Magnet body of a spring-applied brake in a servo motor. z = 0 at the pole faces, z to the rear, y up; sizes in mm.
- Armature: 0.2 ahead of the poles, 0.4 when worn; it must be pulled off the springs' 507 N.
- Coil on its bobbin: 68.2 inside, 85.8 outside, 18 long. Its socket, 7.4 wide and 5.8 thick, stands at the top, radius 50.5 to 57.5; both go in from the front.
- Six springs, 7.5 across, on a 97 circle from 0°; 15 long with the brake applied.
- Three M4 screws on the same circle at 30°, 150° and 270°, reaching z = 6.2. Each clamps a spacer, 7 across, on the pole face; the spacer's length, less the armature and the friction disc, is the gap.
- Rear shield: face at z = 25, pilot 60 across and 1.5 high; three M4 from behind on an 80 circle at 0°, 120° and 240°; four bosses of 8.5 at (±48.5, ±26) reach z = 18.2.
- A 52 mm bearing passes through; the housing's least radius is 56, but 58 at the top, between two ribs, where the socket passes.
- 12,000 a year.

The body carries the coil's flux, so it is mild steel, turned from heavy tube and zinc plated. The bearing sets its bore at 53; the outside of 108 clears the housing by 2 mm.

The coil's pocket, 68 to 86 across and 18.5 deep, leaves a floor of 6.5 mm. Where the flux enters that floor it has 2π x 34 x 6.5 = 1,390 mm², about the inner pole's 1,340, so neither is the clear bottleneck.

Spring holes of 8 mm fit in the outer pole with 1.5 mm of wall on both sides. They are 14.8 deep: with the 0.2 gap, that is the springs' 15.

A slot, 7.6 wide and 6.2 deep, cuts the outer pole at the top and is open to the front, so coil, leads and socket drop in together. At the back a recess centres the body on the shield, and four niches take its bosses and clock it.

The model, in CadQuery:

```python
"""Brake body."""

import math
import cadquery as cq

LEAD_IN = 0.5
PITCH = {3: 0.5, 4: 0.7, 6: 1.0}
SPIGOT_PLAY = 0.1
BRAKE_D = 108
BRAKE_BORE = 53
BRAKE_LONG = 25
POCKET_IN, POCKET_OUT, POCKET_DEEP = 68, 86, 18.5
BRAKE_PILOT_D, BRAKE_PILOT_DEEP = 60, 2
BRAKE_CIRCLE, MOUNT_CIRCLE = 97, 80  # springs and the spacers' screws in the outer pole; the shield's screws in the back
SPACER_ANGLES, MOUNT_ANGLES = (30, 150, 270), (0, 120, 240)
BRAKE_THREAD = 11.5
NICHE_D, NICHE_DEEP = 9, 7.5  # four niches take the rear shield's bosses, which clock the brake
LEAD_SLOT = (7.6, 6.2)  # width and depth; open to the pole face, so that the coil drops in with its leads and socket
SPRINGS, SPRING_HOLE = 6, 8
SPRING_FITTED = 15
AIR_GAP = 0.2  # within 0.03: the spacers are faced to suit the measured disc and armature
EAR_SPOT = (48.5, 26)


def polar(radius, angle):
    return radius * math.cos(math.radians(angle)), radius * math.sin(math.radians(angle))


def slope(angle):
    return math.tan(math.radians(angle))


EAR_SPOTS = [(i * EAR_SPOT[0], j * EAR_SPOT[1]) for i, j in ((1, 1), (-1, 1), (-1, -1), (1, -1))]
SPACER_SPOTS = [polar(BRAKE_CIRCLE / 2, a) for a in SPACER_ANGLES]
MOUNT_SPOTS = [polar(MOUNT_CIRCLE / 2, a) for a in MOUNT_ANGLES]
SPRING_SPOTS = [polar(BRAKE_CIRCLE / 2, 360 / SPRINGS * k) for k in range(SPRINGS)]


def drill_depth(d, thread):
    """Depth of the tap drill's full diameter under a blind thread."""
    return thread + 3 * PITCH[d]


def tapped_hole(d, thread):
    """A blind tapped hole, from z = 0 up."""
    core, deep = (d - PITCH[d]) / 2, drill_depth(d, thread)
    return (
        cq.Workplane("XZ")
        .polyline([(0, 0), (d / 2, 0), (d / 2, thread), (core, thread), (core, deep), (0, deep + core * slope(20))])
        .close()
        .revolve(360, (0, 0, 0), (0, 1, 0))
        .val()
    )


deep = SPRING_FITTED - AIR_GAP
r = (BRAKE_PILOT_D + SPIGOT_PLAY) / 2

# ring with the pilot recess in its back
body = (
    cq.Workplane("XY")
    .circle(BRAKE_D / 2)
    .circle(BRAKE_BORE / 2)
    .extrude(BRAKE_LONG)
    .cut(cq.Workplane("XY", origin=(0, 0, BRAKE_LONG - BRAKE_PILOT_DEEP)).circle(r).extrude(BRAKE_PILOT_DEEP))
    .faces("<Z or >Z")
    .edges()
    .chamfer(LEAD_IN)
)

# coil pocket
body = body.cut(cq.Workplane("XY").circle(POCKET_OUT / 2).circle(POCKET_IN / 2).extrude(POCKET_DEEP))

# springs and the spacers' screws
body = body.cut(cq.Workplane("XY").pushPoints(SPRING_SPOTS).circle(SPRING_HOLE / 2).extrude(deep))
screw_hole = tapped_hole(4, BRAKE_THREAD)
body = body.cut(cq.Workplane("XY").pushPoints(SPACER_SPOTS).eachpoint(lambda loc: screw_hole.moved(loc)))

# the shield's screws and bosses
body = body.cut(
    cq.Workplane("XY", origin=(0, 0, POCKET_DEEP)).pushPoints(MOUNT_SPOTS).circle(4 / 2).extrude(BRAKE_LONG)
)
body = body.cut(
    cq.Workplane("XY", origin=(0, 0, BRAKE_LONG - NICHE_DEEP))
    .pushPoints(EAR_SPOTS)
    .circle(NICHE_D / 2)
    .extrude(NICHE_DEEP)
)

# lead slot
body = body.cut(
    cq.Workplane("XY", origin=(0, BRAKE_CIRCLE / 2, 0)).box(
        LEAD_SLOT[0], (BRAKE_D - POCKET_OUT) / 2 + 4, LEAD_SLOT[1], centered=(True, True, False)
    )
)

result = body
```
